The working hose of a pressure-washer reel screws onto this piece with a G3/8 union nut and a 60° cone, tightened with up to 40 N m. At its other end it joins, tight and for good, a 304 stainless tube of 15 mm outside and 11 mm inside. It carries water at 200 bar and up to 80 °C, is tested at 300 bar, must leave a passage of at least 6 mm and needs a hold for a spanner; the yearly number is 1,500.

The permanent joint is a weld, so the material is 304 and not the easier-cutting 303. Hexagon bar of 22 mm gives the spanner its flats without milling, and the rest is turned.

The 12 mm hexagon holds a welding socket, 15.2 mm wide and 8.5 mm deep. The tube goes in 8 mm, so 0.5 mm stays free for the weld to shrink. The wall over the flats is 3.4 mm.

A 12 mm long G3/8 thread follows, with a 10 mm bore. Behind the cone seat 2.5 mm of wall is left under the thread's root, and at 300 bar the hoop stress there is 30 × (7.5² + 5²)/(7.5² − 5²) = 78 MPa. The mouth is countersunk at 60° to 14 mm, so the hose's cone seals metal to metal and the thread need not seal.

The part in CadQuery (millimetres):

```python
"""Outlet nipple."""

from math import radians, tan
import cadquery as cq

G38_D = 16.66  # ISO 228 G3/8, for the hose's union nut
EDGE = 0.5
WATERWAY = 10
TUBE_HOLE = 15.2
TUBE_DRILLED = 8.5
OUTLET_AF, OUTLET_HEX_L, OUTLET_THREAD_L = 22, 12, 12
CONE_SEAT_D = 14  # ISO 8434-6, 60 degrees


def drilled(d, depth):
    """A blind hole down from the origin, with the drill's point."""
    point = d / 2 / tan(radians(59))
    return (
        cq.Workplane("XZ")
        .polyline([(0, 0), (d / 2, 0), (d / 2, -depth), (0, -depth - point)])
        .close()
        .revolve(360, (0, 0, 0), (0, 1, 0))
    )


# A G3/8 stud below the hexagon, drilled through, with the cone seat for a hose's union
outlet = (
    cq.Workplane("XY")
    .polygon(6, OUTLET_AF / cq.Workplane("XY").plane.zDir.z / tan(radians(60)) * 2)
    .extrude(-OUTLET_HEX_L)
    .faces("<Z")
    .workplane()
    .circle(G38_D / 2)
    .extrude(OUTLET_THREAD_L)
    .faces("<Z")
    .edges()
    .chamfer(EDGE)
    .faces("<Z")
    .workplane()
    .cskHole(WATERWAY, CONE_SEAT_D, 60)
    .cut(drilled(TUBE_HOLE, TUBE_DRILLED))
)

result = outlet
```
